Design the lever that ends the swing of a turning column. From either side, a striker on the column hits it and it must press one of two hydraulic dampers.

Datum is the lever's pivot, a 20 mm pin with a bush of 23 mm outside diameter and 15 mm length, between two plates 16 mm apart. The striker is an 18 mm thick plate that passes level, 108 to 126 mm above the pin. Its flanks taper outward from the column, and meet the lever 20° out of square at first touch and 10° at the end of the stop. The dampers stand upright, 56.8 mm to each side. Their 22 mm buttons rest 3.4 mm below the pin's centre and have 25 mm of stroke. Between 51 and 71 mm above the pin the lever passes through a slot 86 mm long and 16 mm wide, whose ends limit it.

One stop absorbs about 60 J over 47 mm at the striker. Dry hall, 40 a year.

The lever moves in one plane, so it is a flat profile, laser-cut from 15 mm S355 and reamed to 23 mm for the bush. That leaves 0.5 mm of play on each side between the plates.

A finger reaches up 121 mm to the centre of a 30 mm round tip, which stays level with the striker from upright to full tilt. At 23° of tilt the tip has moved 121 x sin 23° = 47 mm, and the finger meets the slot's end.

The two toes are 58 mm long and point 11.5° upward, half the swing. Each therefore travels as far below the level line as above it: 23 mm of the damper's 25, while the point of contact strays only about 1 mm across the button. The toe turns as it presses, so it also rubs there, over 15 mm x 0.40 rad = 6 mm, and the buttons need a smear of grease. Round tips keep the contact smooth in the lever's own plane, but the striker's slanting flank bears on the edge of the finger's tip nearest the column. Round that edge to about 1 mm; this is not drawn.

The mean force is 60 J / 0.047 m = 1.3 kN. The finger's neck is 24 mm wide; at the edge of the 52 mm boss it sees 1.3 kN x 95 mm over 1,440 mm³, about 85 MPa. The slanting flank also pushes the tip sideways, with up to 1.3 kN x tan 20° = 0.47 kN. The slot's sides hold the finger 50 mm below the tip's centre, where this gives 0.47 kN x 50 mm over 900 mm³, about 26 MPa. That bending runs on down to the bush on the pin, so the edge of the boss can see 85 + 26 = 111 MPa, still under a third of the 355 MPa at which S355 yields.

CAD program (build123d, mm):

```python
"""Stop rocker. A finger that stands up into the striker's way, and a toe on each damper."""

import math
from build123d import *

ROCKER_T = 15
ROCKER_SWING = 23
ROCKER_FINGER, ROCKER_TOE, ROCKER_NECK, ROCKER_TIP_D, ROCKER_BOSS_D = 121, 58, 24, 30, 52
ROCKER_BUSH_D = 23


def sin(degrees):
    return math.sin(math.radians(degrees))


def cos(degrees):
    return math.cos(math.radians(degrees))


def polar(radius, angle):
    return radius * cos(angle), radius * sin(angle)


with BuildPart() as rocker:
    with BuildSketch() as shape:
        Circle(ROCKER_BOSS_D / 2)
        for length, angle in ((ROCKER_FINGER, 90), (ROCKER_TOE, ROCKER_SWING / 2), (ROCKER_TOE, 180 - ROCKER_SWING / 2)):
            Rectangle(length, ROCKER_NECK, rotation=angle, align=(Align.MIN, Align.CENTER))
            with Locations(polar(length, angle)):
                Circle(ROCKER_TIP_D / 2)
        fillet(shape.vertices().sort_by_distance((0, 0, 0))[:6], 6)
    extrude(amount=ROCKER_T)
    Hole(ROCKER_BUSH_D / 2)

result = rocker.part
```
